Housing for a desktop robot's base, indoors, 1,000 a year; x runs forward, y left, z up from the turning axis at its top face. Above stand a bearing ring tipped by 2.3 N m (M3 at ±27,±27; 3 mm dowels at 21.3,±31), a sensor board (M2 at 12,0 and 12,21.5; plug at 12,29.3), a 4 mm pin at radius 18 to be stopped beyond ±90° about −x, and cords at radius 9.2 turning with it, kept off the metal by a glued-in rubber strip 0.5 thick. Below come a sliding motor plate (top z −2, x 7–49.5, y ±35, pinion at 27.5,0), a main board (top z −18, M3 at −38,±24 and −2,±37) with hot chips at −24,±13 and −20,−33.5, buttons at x −46, y ±15,±33, a right-hand socket 10 wide at x −14, z −15, a rear panel 72x2 (M2 at y ±32, z −10,−34) and the floor, z −42 (M3 at −28,±50 and 24,±50).

Most of the neighbours hang from or stand on one deck, so shell and deck are one piece, milled from 6061-T6 and anodised. A casting die would not pay at 1,000 a year, and the bores would still need machining. The walls are 3 mm, or 5 mm at the rear, and the deck is 4 mm. The deck thins to 2 mm over the motor plate, whose top must lie at z −2.

Four 7 mm posts carry the main board. Three more stop 1.7 mm above it, over the hot chips, so that a soft pad can lead their heat into the deck.

The cords need a slot for their whole swing: 9 mm wide and 105° to each side of −x. A separate groove, 2.5 mm deep, stops the pin at about 95°. One ring dowel enters a round hole and the other a short slot, so small errors in their spacing do not jam them. A shallow relief keeps the sensor board's copper off the metal.

The part in CadQuery (millimetres):

```python
"""Base shell."""

from math import cos, hypot, radians, sin, tan
import cadquery as cq

EDGE, LEAD_IN = 0.4, 0.3
PITCH = {1.6: 0.35, 2: 0.4, 2.5: 0.45, 3: 0.5, 4: 0.7}
CLEAR = {1.6: 1.8, 2: 2.2, 2.5: 2.7, 3: 3.4, 4: 4.5}
SLIP = 0.03
RELIEF = 0.5
LAND_D = 5
DOWEL_FLOAT = 0.2  # the second dowel of a pair has that much room each way along its slot
SHELL_H = 42
BASE_HALF, BASE_X, BASE_CORNER = 55, -2, 15
WALL, DECK_T, REAR_WALL = 3, 4, 5
FLOOR_SCREWS = [(BASE_X + x, y) for x in (-26, 26) for y in (-50, 50)]
BUTTON_X = -46
BUTTON_YS = (33, 15, -15, -33)
BUTTON_HOLE = 7
WINDOW_X, WINDOW_Z, WINDOW = -15, -15, (14, 7)
PANEL_W, PANEL_T, PANEL_GAP = 72, 2, 54
PANEL_SCREWS = [(y, z) for y in (-32, 32) for z in (-10, -34)]
BOARD_Z = -18
POSTS, POST_D = [(-38, 24), (-38, -24), (-2, 37), (-2, -37)], 7
DRIVERS = [(-24, 13), (-24, -13), (-20, -33.5)]
DRIVER_H = 0.9
GAP_PAD_T = 1
GAP_PAD_SQUEEZE = 0.2
DECK_SLOT = (9.3, 9, 105)
STOP_R = 18
STOP_D = 4
STOP_ANGLE = 95
STOP_DEPTH = 2.5
SENSOR_SCREWS, SENSOR_PLUG = [(12, 0), (12, 21.5)], (12, 29.3)
DECK_SKIN = 2
RING_SCREWS = [(x, y) for x in (-27, 27) for y in (-27, 27)]
RING_DOWELS = [(21.3, -31), (21.3, 31)]
MODULE = 0.5
PINION_TEETH = 18
WHEEL_TEETH = 92
CENTRES = MODULE * (PINION_TEETH + WHEEL_TEETH) / 2


def oblong(x0, x1, y0, y1, z0, z1, radius=0):
    """A block, its upright edges rounded."""
    block = cq.Workplane("XY", origin=(x0, y0, z0)).box(x1 - x0, y1 - y0, z1 - z0, centered=False)
    return block.edges("|Z").fillet(radius) if radius else block


def discs(spots, diameter, z0, z1):
    return cq.Workplane("XY", origin=(0, 0, z0)).pushPoints(spots).circle(diameter / 2).extrude(z1 - z0)


def arc_slot(radius, width, half, depth):
    """About the origin, to either side of -X, from the top of the deck."""
    a = radians(half)
    outer, inside = radius + width / 2, radius - width / 2
    c, s = cos(a), sin(a)
    tip = (-radius * c + width / 2 * s, radius * s + width / 2 * c)
    return (
        cq.Workplane("XY")
        .moveTo(-outer * c, -outer * s)
        .threePointArc((-outer, 0), (-outer * c, outer * s))
        .threePointArc(tip, (-inside * c, inside * s))
        .threePointArc((-inside, 0), (-inside * c, -inside * s))
        .threePointArc((tip[0], -tip[1]), (-outer * c, -outer * s))
        .close()
        .extrude(-depth)
    )


def tapped(spots, z, size, depth):
    """Blind tapped holes, upwards from z: the thread, its run-out and the drill's point."""
    core, run_out = size - PITCH[size], 2 * PITCH[size]
    end = depth + run_out
    cutter = (
        cq.Workplane("XZ")
        .polyline([
            (0, 0), (size / 2, 0), (size / 2, depth), (core / 2, depth),
            (core / 2, end), (0, end + core / 2 / tan(radians(70))),
        ])
        .close()
        .revolve(360, (0, 0, 0), (0, 1, 0))
        .val()
    )
    return cq.Workplane("XY", origin=(0, 0, z)).pushPoints(spots).eachpoint(lambda loc: cutter.moved(loc), True)


rear, inner = BASE_X - BASE_HALF, BASE_HALF - WALL

shell = (
    cq.Workplane("XY", origin=(BASE_X, 0, -SHELL_H / 2))
    .box(2 * BASE_HALF, 2 * BASE_HALF, SHELL_H)
    .edges("|Z").chamfer(BASE_CORNER)
    .edges("|Z").fillet(0.8)
    .faces("|Z").edges().chamfer(EDGE)
)

# half of the room, with the floor screws' pillars blended into the wall
flat = BASE_HALF - BASE_CORNER - WALL * tan(radians(22.5))
back = rear + REAR_WALL
back_y = flat + REAR_WALL - WALL
pillar_r, blend = 4, 5.2
room = (
    cq.Workplane("XY", origin=(0, 0, -SHELL_H))
    .moveTo(back, 0)
    .lineTo(BASE_X + inner, 0)
    .lineTo(BASE_X + inner, flat)
    .lineTo(BASE_X + flat, inner)
)
for x, y in FLOOR_SCREWS[::-2]:
    drop = y - (inner - blend)
    reach = ((pillar_r + blend) ** 2 - drop**2) ** 0.5
    share = pillar_r / (pillar_r + blend)
    room = (
        room.lineTo(x + reach, inner)
        .tangentArcPoint((x + reach * share, y - drop * share), relative=False)
        .tangentArcPoint((x - reach * share, y - drop * share), relative=False)
        .tangentArcPoint((x - reach, inner), relative=False)
    )
room = room.lineTo(BASE_X - flat, inner).lineTo(back, back_y).close().extrude(SHELL_H - DECK_T)
for x, y, radius in (
    (BASE_X + inner, flat, 6),
    (BASE_X + flat, inner, 6),
    (BASE_X - flat, inner, 6),
    (back, back_y, 5.2),
):
    room = room.edges(cq.selectors.NearestToPointSelector((x, y, -(SHELL_H + DECK_T) / 2))).fillet(radius)
room = room.mirror("XZ", union=True)

shell = (
    shell.cut(room)
    .cut(oblong(rear - 1, rear + 10, -PANEL_GAP / 2, PANEL_GAP / 2, -SHELL_H, -DECK_T))
    .union(discs(POSTS, POST_D, BOARD_Z, -DECK_T))
    # they lead the drivers' heat into the deck
    .union(discs(DRIVERS, POST_D, BOARD_Z + DRIVER_H + GAP_PAD_T - GAP_PAD_SQUEEZE, -DECK_T))
    .cut(oblong(rear - 1, rear + PANEL_T, -PANEL_W / 2, PANEL_W / 2, -SHELL_H, 0))
)

window = (
    cq.Workplane("XZ", origin=(WINDOW_X, -BASE_HALF, WINDOW_Z))
    .rect(*WINDOW)
    .extrude(-(WALL + 0.5))
    .edges("|Y").fillet(1.6)
)
plug_x, plug_y = SENSOR_PLUG
shell = (
    shell.cut(window)
    .cut(arc_slot(*DECK_SLOT, DECK_T))
    .cut(arc_slot(STOP_R, STOP_D + 0.7, STOP_ANGLE - 1, STOP_DEPTH))
    .cut(oblong(plug_x - 4.5, plug_x + 4.5, plug_y - 3.5, plug_y + 3.5, -DECK_T, 0, 2.1))
)

# under the encoder board
relief = (
    oblong(-5, 18.5, -5.8, 5.8, -RELIEF, 0, 1.6)
    .union(oblong(5.5, 18.5, 0, 35, -RELIEF, 0, 1.6))
    .cut(discs(SENSOR_SCREWS, LAND_D, -RELIEF, 0))
)
shell = shell.cut(relief)

# the motor carrier's seat, open to the ends of the cords' slot
shell = shell.cut(oblong(5.5, 49.6, -35.2, 35.2, -DECK_T, -DECK_SKIN, 5.2))

shell = (
    shell.cut(discs([(CENTRES, 0)], 12.5, -DECK_T, 0))
    .cut(discs(RING_SCREWS, CLEAR[3], -DECK_T, 0))
    .cut(discs([(BUTTON_X, y) for y in BUTTON_YS], BUTTON_HOLE, -DECK_T, 0))
)

# for a pair of dowels: a reamed hole, and a slot that points at it, milled from a pilot hole
dowel_d = 3
mouth = dowel_d + 2 * LEAD_IN
shell = (
    shell.copyWorkplane(cq.Workplane("XY"))
    .pushPoints(RING_DOWELS[:1])
    .cskHole(dowel_d, mouth, 90, DECK_SKIN)
    .copyWorkplane(cq.Workplane("XY"))
    .pushPoints(RING_DOWELS[1:])
    .cskHole(dowel_d - 0.2, mouth, 90, DECK_SKIN)
)
dowel_slot = (
    cq.Workplane("XY")
    .pushPoints(RING_DOWELS[1:])
    .slot2D(2 * DOWEL_FLOAT + dowel_d + SLIP, dowel_d + SLIP, 90)
    .extrude(-DECK_SKIN)
)

panel_holes = (
    cq.Workplane("YZ", origin=(rear + PANEL_T, 0, 0))
    .pushPoints(PANEL_SCREWS)
    .circle(2 / 2)
    .extrude(REAR_WALL - PANEL_T)
)
shell = (
    shell.cut(dowel_slot)
    .cut(discs(SENSOR_SCREWS, 2, -DECK_SKIN, 0))
    .cut(tapped(POSTS, BOARD_Z, 3, 5.5))
    .cut(tapped(FLOOR_SCREWS, -SHELL_H, 3, 6.5))
    .cut(panel_holes)
)

result = shell
```
